On a portable instrument, one flap covers the USB sockets and a 3.5 mm headset jack. The flap needs something that holds it closed, and the jack needs a plug against dust. One small part does both.

- Datum: the flat underside of the closed flap, on the jack's axis.
- Jack: round bore of 3.6 mm, its mouth 4.8 mm below the datum.
- Hinge line: 14.1 mm in front of the axis and 1 mm below the datum.
- Carrier: a round stub on the flap, 2.6 mm across and 3 mm long.
- The well round the jack is 9 mm across.
- The part must stay clear of the jack's contacts, so it may enter by 3 mm at most.
- Opened by fingernail; 0 to 50 °C; 4,000 a year.

The jack's bore is the only thing to hold on to, and it must not be scratched. TPE moulded over the stub gives a soft plug that cannot be lost.

The tip is 4.1 mm across in the 3.6 mm bore, so the rubber is squeezed by 0.25 mm all round. It enters by only 1.8 mm: on a 14 mm swing even that moves it about 0.6 mm sideways, which the rubber must take up by bending. A 0.6 mm chamfer does not find the bore: it leaves an end 2.9 mm across, with 0.35 mm to spare each side, so the edge away from the hinge lands about 0.2 mm outside the bore. The chamfer is therefore 1 mm: the end is 2.1 mm across with 0.75 mm to spare, the same edge lands about 0.2 mm inside the bore, and 0.8 mm of the tip keeps its full width.

Behind the tip the body is 5.1 mm thick and tapers by 1° from the flap. Its shoulder meets the jack's mouth 4.8 mm down and covers the edge of the bore. The body leaves about 1.3 mm of rubber round the stub.

The part in CadQuery (millimetres):

```python
"""Headset stopper.

The origin is on the hinge line, at the middle of the flap's length: X to the right, Y up out of the jack, Z to the front.
The brief's datum lies at (-18, 1, -14.1).
"""

import math
import cadquery as cq

TOP = 79
LUGS = [(-30, -25), (15, 25), (65, 75), (83, 88)]
HINGE_Y = 81.8
HINGE_Z = 28
FLAP_X = [(a[1] + b[0]) / 2 for a, b in zip(LUGS, LUGS[1:])]
CEILING_Y = 82.8
STUB_D = 2.6
STUB_L = 3
STOPPER_GRIP = 0.5
BOARD_T = 1.6
MAIN_Z = 18
PARTS_Z = MAIN_Z - BOARD_T
PORTS = {"headset": (27, 6, 5, 13.8)}  # X, width, height, length
MOUTH_Y, JACK_D = TOP - 1, 3.6


def root(d, high, draft=0.5):
    """Root radius of a boss: d across at its end, and wider toward its root."""
    return d / 2 + high * math.tan(math.radians(draft))


k = 1

x, z, bore = PORTS["headset"][0], PARTS_Z - 2.5, JACK_D
seat = CEILING_Y - MOUTH_Y
tip = seat + 1.8

# The brief's datum, where the stopper stands on the flap's underside.
under_flap = (x - FLAP_X[k], CEILING_Y - HINGE_Y, z - HINGE_Z)

result = (
    cq.Workplane("XY", origin=under_flap)
    .polyline([
        (STUB_D / 2, 0),
        (root(bore + 1.5, seat, 1), 0),
        ((bore + 1.5) / 2, -seat),
        (root(bore + STOPPER_GRIP, tip - seat), -seat),
        ((bore + STOPPER_GRIP) / 2, -tip),
        (0, -tip),
        (0, -STUB_L),
        (STUB_D / 2, -STUB_L),
    ])
    .close()
    .revolve(360, (0, 0, 0), (0, 1, 0))
    .faces("<Y")
    .edges()
    .chamfer(1)  # lets the end find the bore as the flap swings shut
)
```
